Housing for a four-way spool valve, 300 a year: 750 L/min, 210 bar anywhere, 315 proof. Datum: bore axis at mid-length, 95 mm above the machine bed. All in mm.

- Spool: 56.98 diameter, stroke ±18. Full-diameter lands lie 34.5–78.5 and 121–156 out each way. At centre the inner ones shut A and B with 5 overlap.
- Centring washers, 72 diameter, stop 158 out.
- End covers: joints 177 out; 3/4-10 screws on a 106 square, 28.7 deep; pilot oil crosses 58 up.
- Pipe flanges, 5/8-11 on 73 squares: A and B 56.5 either side, 116 forward; P 75 up and T 38 down, 122 behind.
- Top cover: 101 up; 1/4-20 on 58 × 43; pilots 15 either side.
- Plate: 3 mm rivets on 52 × 74, centred 134 towards B.
- Plugs: two 9/16-18 pilot gauges, one 1/16 NPTF pump test.
- Bed: 5/8 screws from above, on 304 × 181.

Ring passages round a bore can't be reached by straight drilling, so I cast the housing in sand with cores, in ductile iron EN-GJS-500-7. Five rings, each 30 mm wide, run tank, A, pump, B, tank, and a 43 mm bridge joins the tank rings low at the rear.

The thinnest iron between them and the outside is 12.0 mm, at a flange screw hole. Behind the tank duct it is 12.9 mm, where hoop stress is 21 × 25 / 12.9 = 41 MPa before local peaks.

Cast edges wander, so I machine the A and B rings to 34 mm wide. Under a 44 mm land that gives the 5 mm overlap. The bore is ground to 57 mm. A 74 mm counterbore, 19 mm deep at each end, seats the washer with 1 mm of room all round.

The mould parts at the top of the feet, with 1° of draft. The foot holes lie 90.5 mm from the centreline, clear of the 75 mm half-width above them, so a key can reach the screws.

The model, in build123d:

```python
"""Body. The origin lies on the machine bed, 95 mm below the bore axis at mid-length; X points towards B, Y to the rear, Z up."""

import math
from collections import namedtuple
from build123d import *

INCH = 25.4
Thread = namedtuple("Thread", "d pitch drill full drilled mouth seat", defaults=[0])
COVER_THREAD = Thread(19.05, INCH / 10, 16.5, 30, 40.5, 20)  # 3/4-10 UNC
FLANGE_THREAD = Thread(15.88, INCH / 11, 13.5, 30, 39.5, 18)  # 5/8-11 UNC
TOP_THREAD = Thread(6.35, INCH / 20, 5.1, 13, 19, 7)  # 1/4-20 UNC
TAPER_THREAD = Thread(7.94, INCH / 27, 6, 9.6, 63, 8.5)  # 1/16-27 NPTF, tapered 1:16; drawn plain like all threads
SAE6 = Thread(14.29, INCH / 18, 12.9, 12.7, 19, 15.7, 2.5)  # SAE J1926-1 port, 9/16-18 UNF
SEAT_ANGLE, TAP_LEAD = 12, 2.5  # the ports' sealing cone; the pitches that a tap runs on past the full thread
AXIS_Z, PARTING_Z, DRAFT, STOCK, FLAT_STOCK = 95, 46, 1, 6, 3
BODY_L, BODY_W, BODY_H, SHOULDER_R = 354, 150, 146, 20
END_X, TOP_Z = BODY_L / 2, AXIS_Z + BODY_H / 2
BLEND_R, EDGE_R, SEAM_R = 12, 5, 4
PAD_L, PAD_H, FRONT_Y = 227, 111, -116
HUMP_Z, HUMP_FRONT, HUMP_REAR, HUMP_R = 196, -47, 40, 10
TOWER_W, TOWER_Z, TOWER_LEAN, TOWER_BLEND, REAR_Y = 115, (3, 227), 43, 18, 122
BOSS_X, BOSS_W, BOSS_Z = 29, 43, 188
FOOT_X, FOOT_L, FOOT_Y, FOOT_R, FOOT_BLEND = 132, 79, (50, 111), 19, 8  # the rear feet mirror the front ones
FOOT_BOLTS, FOOT_HOLE, FOOT_SPOT, SPOT_DEPTH = (304, 181), 17.5, 1.25 * INCH, 2  # for the machine's own 5/8 inch socket screws
BELLY_L, BELLY_Y, BELLY_Z, BELLY_R, BELLY_EDGE = 282, (20, 99), (10, 90), 28, 8  # round the tank bridge
PANEL, PANEL_H = 20, 1  # cast panels for the port letters
PANELS = [(-82, -97, AXIS_Z + PAD_H / 2), (82, -97, AXIS_Z + PAD_H / 2), (0, 106, TOWER_Z[1])]
PORT_D, PORT_PITCH, FLANGE_BOLTS = 2 * INCH, 113, 73
PORT_DEPTH = {"A": 64, "B": 64, "P": 54, "T": 54}
WORK_X = PORT_PITCH / 2
T_Z = 57  # tank port at the rear, pressure port above it
P_Z = T_Z + PORT_PITCH
GALLERY_W, GALLERY_D, GALLERY_AT, GALLERY_R, TANK_X = 30, 90, (-8, 92), 8, 106
PASSAGE_D, PASSAGE_BEYOND = 46, 12
DUCT_W, P_DUCT, BRIDGE_D, BRIDGE_AT = 50, ((12, 95), (74, 167)), 43, (61, 53)
BORE_D = 57
LEAD_L, LEAD_ANGLE = 2, 30  # lead-in on the bore's mouths
METER_W, METER_D = 34, 66
CHAMBER_D = 74
SEAT_DEPTH = 19
PILOT_X, PILOT_Z, PILOT_D, PILOT_LONG_D = 15, 153, 9, 14
TAPER_PLUG_Y = -18
TAPER_CBORE = 11
TAPER_CBORE_DEPTH = 3
GAUGE_SPOT, GAUGE_B = 25, (BOSS_X, -71, 164)
GAUGE_A, GAUGE_LINK_D = (-100, 71.5, 137), 7
COVER_BOLTS = 106
LID_BOLTS = (58, 43)
PLATE_X = 134
RIVETS = (52, 74)
RIVET_D = 3
RIVET_DEPTH = 7
UP, DOWN = (Align.CENTER, Align.CENTER, Align.MIN), (Align.CENTER, Align.CENTER, Align.MAX)
FORWARD, REARWARD = Rot(90, 0, 0), Rot(-90, 0, 0)
PARTING = Plane.XY.offset(PARTING_Z)
ENDS = [Plane((s * END_X, 0, AXIS_Z), x_dir=(0, s, 0), z_dir=(s, 0, 0)).location for s in (-1, 1)]
PORTS = {"A": Pos(-WORK_X, FRONT_Y, AXIS_Z) * FORWARD, "B": Pos(WORK_X, FRONT_Y, AXIS_Z) * FORWARD,
         "P": Pos(0, REAR_Y, P_Z) * REARWARD, "T": Pos(0, REAR_Y, T_Z) * REARWARD}
GAUGES = [Pos(GAUGE_A) * REARWARD, Pos(GAUGE_B) * FORWARD]
PILOTS = [(-PILOT_X, 0), (PILOT_X, 0)]


def corners(length, width):
    return [(i * length / 2, j * width / 2) for i, j in ((-1, -1), (1, -1), (1, 1), (-1, 1))]


def point(diameter):
    """The length of a carbide drill's point."""
    return diameter / 2 / math.tan(math.radians(70))


def rise(length, angle):
    """How far a taper rises over its length."""
    return length * math.tan(math.radians(angle))


def tap_depth(thread):
    return thread.full + TAP_LEAD * thread.pitch


def tapped(thread):
    """The room of a tapped hole below z = 0, with its chamfer and a port's sealing cone."""
    r, mouth, drill, deep = thread.d / 2, thread.mouth / 2, thread.drill / 2, tap_depth(thread)
    foot = mouth - rise(thread.seat, SEAT_ANGLE)
    cone = [(foot, -thread.seat)] if thread.seat else []
    with BuildPart() as room:
        with BuildSketch(Plane.XZ):
            Polygon((0, 0), (0, -thread.drilled - point(thread.drill)), (drill, -thread.drilled), (drill, -deep),
                    (r, -deep), (r, r - foot - thread.seat), *cone, (mouth, 0), align=None)
        revolve(axis=Axis.Z)
    return room.part


def gauge_link(gauge):
    """The slanted drilling from the middle of a gauge port to the axis of its pilot drilling: its start and its way."""
    start = (gauge * Pos(0, 0, -SAE6.full / 2)).position
    return start, Vector(start.X, 0, PILOT_Z) - start


def sink(diameter, depth):
    """A plain hole below each place."""
    Cylinder(diameter / 2, depth, align=DOWN, mode=Mode.SUBTRACT)


def drilling(diameter, depth):
    """A drilled hole below each place, with the drill's point."""
    sink(diameter, depth)
    with Locations(Pos(0, 0, -depth) * Rot(180, 0, 0)):
        Cone(diameter / 2, 0, point(diameter), align=UP, mode=Mode.SUBTRACT)


def spot_face(diameter, room=40):
    """A flat seat at each place, cleared above."""
    Cylinder(diameter / 2, room, align=UP, mode=Mode.SUBTRACT)


def lump(length, ys, z, x=0, corner=0, edge=0, along=None):
    """A drafted block from the parting to z, with rounded corners and far edges."""
    with BuildPart() as block:
        with BuildSketch(PARTING) as plan:
            with Locations((x, sum(ys) / 2)):
                Rectangle(length, abs(ys[1] - ys[0]))
            if corner:
                fillet(plan.vertices(), corner)
        extrude(amount=z - PARTING_Z)
        draft(block.faces().sort_by(Axis.Z)[1:-1], PARTING, math.copysign(DRAFT, z - PARTING_Z))
        if edge:
            rim = block.faces().sort_by(Axis.Z)[-1 if z > PARTING_Z else 0].edges()
            fillet(rim.filter_by(along) if along else rim, edge)
    return block.part


def feet(z):
    return [lump(FOOT_L, [j * y for y in FOOT_Y], z, i * FOOT_X, FOOT_R) for i in (-1, 1) for j in (-1, 1)]


def barrel(z):
    return lump(BODY_L + 2 * STOCK, (-BODY_W / 2, BODY_W / 2), z, edge=SHOULDER_R, along=Axis.X)


def port_pad(z):
    return lump(PAD_L, (FRONT_Y - STOCK, 0), z, edge=EDGE_R, along=Axis.Y)


def belly(z):
    return lump(BELLY_L, BELLY_Y, z, corner=BELLY_R, edge=BELLY_EDGE)


def blended(first, *lumps):
    """Lumps on one side of the parting, each with the radius of the fillet along its seam."""
    with BuildPart() as half:
        add(first)
        for part, radius in lumps:
            add(part)
            fillet([e for e in half.edges(Select.NEW) if abs(e.center().Z - PARTING_Z) > 0.01], radius)
    return half.part


def tower():
    """The rear port block, which slopes down to the hump under the top cover."""
    with BuildPart() as block:
        add(lump(TOWER_W, (0, REAR_Y + STOCK), TOWER_Z[1]))
        split(bisect_by=Plane(Pos(0, HUMP_REAR, HUMP_Z + FLAT_STOCK) * Rot(-90 - TOWER_LEAN, 0, 0)))
        fillet(block.edges().group_by(Axis.Z)[-1].sort_by(Axis.Y)[0], HUMP_R)
        high = block.edges().filter_by_position(Axis.Z, TOP_Z, TOWER_Z[1] + 1)
        fillet([e for e in high if abs(e.center().X) > 1], EDGE_R)
        add(lump(TOWER_W, (HUMP_FRONT, BELLY_Y[1]), HUMP_Z + FLAT_STOCK, corner=HUMP_R))
    return block.part


def boss():
    with BuildPart() as block:
        add(lump(BOSS_W, (-BODY_W / 2, 0), BOSS_Z, BOSS_X))
        fillet([e for e in block.edges() if e.center().Z > PARTING_Z + 1 and e.center().Y < HUMP_FRONT / 2], SEAM_R)
    return block.part


def body_outside():
    """The body as cast, without its galleries; ends, port faces, top pad and soles carry stock."""
    cope = blended(barrel(TOP_Z), (port_pad(AXIS_Z + PAD_H / 2), BLEND_R), (tower(), TOWER_BLEND),
                   (belly(BELLY_Z[1]), BLEND_R), (boss(), EDGE_R))
    heel = lump(TOWER_W, (HUMP_REAR, REAR_Y + STOCK), TOWER_Z[0], edge=EDGE_R)
    drag = blended(barrel(TOP_Z - BODY_H), (port_pad(AXIS_Z - PAD_H / 2), SEAM_R), (belly(BELLY_Z[0]), SEAM_R),
                   (heel, BLEND_R), *[(foot, SEAM_R) for foot in feet(-FLAT_STOCK)])
    with BuildPart() as coves:  # where the walls run out onto the feet
        with Locations(PARTING):
            Box(2 * BODY_L, 2 * BODY_L, FOOT_BLEND, align=DOWN)
        add(cope)
        fillet(coves.faces().filter_by(Axis.Z).sort_by(Axis.Z)[1].inner_wires()[0].edges(), FOOT_BLEND)
        add(Part(feet(PARTING_Z + 2 * FOOT_BLEND)), mode=Mode.INTERSECT)
    with BuildPart() as casting:
        add([cope, coves.part, drag])
        with Locations(*PANELS):
            Box(PANEL, PANEL, PANEL_H, align=UP)
    return casting.part


def gallery(x, duct=None):
    """A ring round the bore, with the duct that leaves it."""
    with BuildPart() as room:
        with BuildSketch(Plane.YZ.offset(x)) as section:
            with Locations(GALLERY_AT):
                Circle(GALLERY_D / 2)
            if duct:
                SlotArc(Edge.make_line(*duct), DUCT_W)
        extrude(amount=GALLERY_W / 2, both=True)
        fillet([e for f in room.faces().filter_by(Axis.X) for e in f.edges()], GALLERY_R)
    return room.part


def galleries():
    """All cored rooms: five rings, the bridge between the tank rings, and a passage from each port."""
    with BuildPart() as rooms:
        add(gallery(0, P_DUCT))
        for side in (-1, 1):
            add([gallery(side * WORK_X), gallery(side * TANK_X, (GALLERY_AT, BRIDGE_AT))])
        with Locations((0, *BRIDGE_AT)):
            Cylinder(BRIDGE_D / 2, 2 * TANK_X, rotation=(0, 90, 0))
        for name, port in PORTS.items():
            with BuildPart(mode=Mode.PRIVATE) as passage:
                Cylinder(PASSAGE_D / 2, PORT_DEPTH[name] + PASSAGE_BEYOND, align=DOWN)
                fillet(passage.edges().sort_by(Axis.Z)[0], GALLERY_R)
            add(port * passage.part)
    return rooms.part


with BuildPart() as body:
    add(body_outside())
    with Locations((0, (FRONT_Y + REAR_Y) / 2, 0)):
        Box(BODY_L, REAR_Y - FRONT_Y, 2 * TOWER_Z[1], align=UP, mode=Mode.INTERSECT)
    with Locations((0, HUMP_REAR, HUMP_Z)):  # facing the top pad leaves a low step under the slope
        Box(BODY_L, BODY_W, 2 * FLAT_STOCK, align=(Align.CENTER, Align.MAX, Align.MIN), mode=Mode.SUBTRACT)
    add(galleries(), mode=Mode.SUBTRACT)
    with Locations(ENDS[0]):
        sink(BORE_D, BODY_L)
    with Locations(*ENDS):
        sink(CHAMBER_D, SEAT_DEPTH)
        with Locations((0, 0, -SEAT_DEPTH)):
            Cone(BORE_D / 2, BORE_D / 2 + rise(LEAD_L, LEAD_ANGLE), LEAD_L, align=DOWN, mode=Mode.SUBTRACT)
        with Locations((0, 0, WORK_X + METER_W / 2 - END_X)):
            sink(METER_D, METER_W)  # the metering edges of A and B
        with Locations(*corners(COVER_BOLTS, COVER_BOLTS)):
            add(tapped(COVER_THREAD), mode=Mode.SUBTRACT)
        with Locations((0, PILOT_Z - AXIS_Z)):
            drilling(PILOT_LONG_D, END_X - PILOT_X)
    for name, port in PORTS.items():
        with Locations(port):
            sink(PORT_D, PORT_DEPTH[name])
            with Locations(*corners(FLANGE_BOLTS, FLANGE_BOLTS)):
                add(tapped(FLANGE_THREAD), mode=Mode.SUBTRACT)
    with Locations((0, 0, HUMP_Z)):
        with Locations(*PILOTS):
            drilling(PILOT_D, HUMP_Z - PILOT_Z)
        with Locations(*corners(*LID_BOLTS)):
            add(tapped(TOP_THREAD), mode=Mode.SUBTRACT)
        with Locations((0, TAPER_PLUG_Y, -TAPER_CBORE_DEPTH)):
            spot_face(TAPER_CBORE)
            add(tapped(TAPER_THREAD), mode=Mode.SUBTRACT)
    with Locations(*GAUGES):
        spot_face(GAUGE_SPOT)
        add(tapped(SAE6), mode=Mode.SUBTRACT)
    for start, way in map(gauge_link, GAUGES):
        with Locations(Plane(start, z_dir=-way)):
            sink(GAUGE_LINK_D, way.length)
    with Locations((0, 0, PARTING_Z - SPOT_DEPTH)), Locations(*corners(*FOOT_BOLTS)):
        spot_face(FOOT_SPOT)
        sink(FOOT_HOLE, PARTING_Z)
    with Locations((PLATE_X, 0, TOP_Z)), Locations(*corners(*RIVETS)):
        drilling(RIVET_D, RIVET_DEPTH)

result = body.part
```
